- Covers the middle of an open channel in a robot's link arm, in which a 42.5 mm corrugated cable conduit lies.
- Datum: the seat's centre, y along the arm. The channel is 92 mm wide at the seat.
- The seat is flat over 163 x 299 mm, with M4 threads at x = ±66 and y = ±44 and ±132.
- Two saddles hold the conduit at y = ±90, and their tops lie 1 mm under the seat's plane. Beyond them the conduit lifts out of the channel and swings as the joints move. It must meet no sheet edge there.
- Tubes or a hand may press on the middle with 200 N.
- Workshop air with oil mist. 150 a year.

Between the saddles the conduit lies still and can be covered; past them it moves. That settles the outline: a plate of 160 x 296 mm with a deep notch in each end.

Each notch is 96 mm wide, 2 mm more than the channel on either side, and runs in to y = ±90, the middle of the saddle. So the moving conduit has only the channel's walls beside it, and the cover's inner edge lies over a saddle, where the conduit is held. The notches' inner corners are rounded to 10 mm.

The strips left beside the notches are 32 mm wide and carry the outer four of the eight 4.5 mm holes.

It is laser-cut from 3.04 mm 5052 sheet, tumbled and powder coated. 200 N in the middle of the 92 mm span gives about 32 MPa.

The model, in build123d:

```python
"""Channel cover."""

from build123d import *

SHEET = 3.04
CLEAR = {3: 3.4, 4: 4.5, 5: 5.5, 6: 6.6, 8: 9, 10: 11, 12: 13.5, 16: 18}
CENTRE = [(0, 0)]


def corners(x, y):
    return [(x, y), (-x, y), (-x, -y), (x, -y)]


CHANNEL_COVER, CHANNEL_Z, CHANNEL_SCREWS = (160, 296), 370, corners(66, 132) + corners(66, 44)
SADDLES_Z = (280, 460)
CHANNEL_MOUTH = 96  # the cover is cut back so wide as far as the saddles, so that the conduit's loops meet no sheet edge


def spun(points):
    """A solid of revolution about z from (r, z) points."""
    return Solid.revolve(Face(Wire.make_polygon([(r, 0, z) for r, z in points])), 360, Axis.Z)


def rod(d, z0, z1, d1=None):
    return spun([(0, z0), (d / 2, z0), ((d1 or d) / 2, z1), (0, z1)])


def put(plane, solid, spots=CENTRE, mode=Mode.ADD):
    add([solid.moved(plane.location * Pos(x, y)) for x, y in spots], mode=mode)


def take(plane, solid, spots=CENTRE):
    put(plane, solid, spots, Mode.SUBTRACT)


def rounded(points):
    """A polygon from (x, y) or (x, y, corner radius) points."""
    outline = Face(Wire.make_polygon([p[:2] for p in points]))
    for x, y, r in (p for p in points if len(p) == 3):
        outline = outline.fillet_2d(r, [outline.vertices().sort_by_distance((x, y, 0))[0]])
    return outline if outline.normal_at().Z > 0 else -outline


def oblong(w, h, r):
    return rounded([(x, y, r) for x, y in corners(w / 2, h / 2)])


def prism(outline, high, taper=0):
    """An outline raised along z; with a taper, it narrows by that angle."""
    return Solid.extrude_taper(outline, (0, 0, high), taper) if taper else Solid.extrude(outline, (0, 0, high))


def flat_piece(outline, thick):
    put(Plane.XY, prism(outline, thick))


def cut_holes(spots, d):
    take(Plane.XY, rod(d, -1, 10), spots)


with BuildPart() as cover:
    flat_piece(oblong(*CHANNEL_COVER, 10), SHEET)
    cut_holes(CHANNEL_SCREWS, CLEAR[4])
    mouths = [(0, z - CHANNEL_Z + side * CHANNEL_MOUTH / 2) for z, side in zip(SADDLES_Z, (-1, 1))]
    take(Plane.XY, prism(oblong(CHANNEL_MOUTH, CHANNEL_MOUTH, 10), SHEET), mouths)

result = cover.part
```
